Job: shield the circuit boards and motor drivers of a floor-cleaning robot from splashes, and let a fan cool them.

They stand on an upright steel panel. Datum: panel face, on its centre line, level with the lower screws; u sideways, v up. The panel has M4 nuts at u ±149, v 0 and 170. The parts fill u −136 to 137 and v −41 to 207; their leads loop up to 55 mm off the panel. More leads come down from above between u 90 and 126, within 12 mm of the panel.

The fan is a bought one, 60 × 60 × 25 mm with holes 50 mm apart. It should blow onto the two drivers around u 76, v 5. The boards carry tens of amperes, so a fault must not set the cover alight. 2,000 a year.

Heavy current under a plastic lid calls for a flame-retardant grade, so this is ABS V0, injection moulded as one open box.

The box is 284 × 272 mm and 58 deep. With a 2.5 mm wall that leaves 55.5 mm inside, just over the highest lead. The sides draft by 1.5° and the front edges are rounded at 7 mm, so it leaves the mould cleanly. Four ears, 3 mm thick, meet the nuts in the panel.

The fan sits outside, over a 54 mm hole in front of the drivers. Air leaves through 21 slots of 4 × 40 mm near the top, after passing the boards. Their 3,300 mm² or so exceeds the fan hole's 2,290 mm², so they don't choke it.

A notch 42 mm wide and 16 high in the top wall passes the leads from above, so the cover lifts off without unplugging them. Only the fan's own lead, 2.5 mm thick, ties the cover to a board: it enters by one of the slots, and is unplugged as the cover comes away.

CAD program (CadQuery, mm):

```python
"""Electronics cover. Z = 0 is the panel's face, and Z points off it. X is the brief's u; Y is its v plus 300, so the lower screws lie at Y = 300."""

import math
import cadquery as cq

SHUT_DRAFT = 4
BOX = (142, 250, 522, 58)
BOX_SCREWS = [(149, 300), (149, 470)]
FAN_AT, FAN, BOX_VENT_Z = (76, 305), (60, 25, 50), 480  # the fan blows in over the drivers (side, depth, hole pitch); the air leaves by a row of slots
WALL, DRAFT, EDGE, EAR_R = 2.5, 1.5, 7, 6


def tan(a):
    return math.tan(math.radians(a))


def oblong(length, width, r):
    return cq.Sketch().rect(length, width).vertices().fillet(r)


def prism(length, width, r, height, draft):
    """A rounded block on Z = 0 that narrows upward by draft."""
    d = height * tan(draft)
    top = oblong(length - 2 * d, width - 2 * d, r - d).moved(cq.Location((0, 0, height)))
    return cq.Workplane("XY").placeSketch(oblong(length, width, r), top).loft(ruled=True)


length, width, depth = 2 * BOX[0], BOX[2] - BOX[1], BOX[3]
middle = (BOX[1] + BOX[2]) / 2

# A drafted cover, open toward -Z, with an ear for each screw
hull = prism(length, width, 10, depth, DRAFT).faces(">Z").edges().fillet(EDGE).translate((0, middle, 0))

screws = [(side * u, v) for u, v in BOX_SCREWS for side in (-1, 1)]
ears = (
    cq.Workplane("XY")
    .pushPoints([(u - math.copysign(3, u), v) for u, v in screws])
    .placeSketch(oblong(2 * EAR_R + 6, 2 * EAR_R, EAR_R - 1))
    .extrude(3)
)
ear_holes = cq.Workplane("XY").workplane(offset=-12).pushPoints(screws).circle(4.5 / 2).extrude(24)

grow = tan(DRAFT) - WALL  # the room starts 1 below the panel's face
room = (
    prism(length + 2 * grow, width + 2 * grow, 10 + grow, depth - WALL + 1, DRAFT)
    .faces(">Z").edges().fillet(EDGE - WALL)
    .translate((0, middle, -1))
)

slot = prism(4, 40, 1.5, 4, -1).val()
vents = (
    cq.Workplane("XY", origin=(0, BOX_VENT_Z, depth - 3))
    .rarray(12, 1, 21, 1)
    .eachpoint(lambda loc: slot.moved(loc), useLocalCoordinates=True)
)

fan_holes = (
    cq.Workplane("XY", origin=(*FAN_AT, depth - 3))
    .circle(54 / 2)
    .rarray(FAN[2], FAN[2], 2, 2)
    .circle(5.3 / 2)
    .extrude(4)
)

# for the cables from above
notch_grow = 9 * tan(SHUT_DRAFT)
notch = (
    cq.Workplane("XY", origin=((88 + 130) / 2, BOX[2], -1))
    .rect(42 + 2 * notch_grow, 16 + 2 * notch_grow)
    .extrude(17, taper=SHUT_DRAFT)
)

result = (
    hull.union(ears)
    .cut(ear_holes)
    .cut(vents)
    .cut(fan_holes)
    .cut(room)
    .cut(notch)
)
```
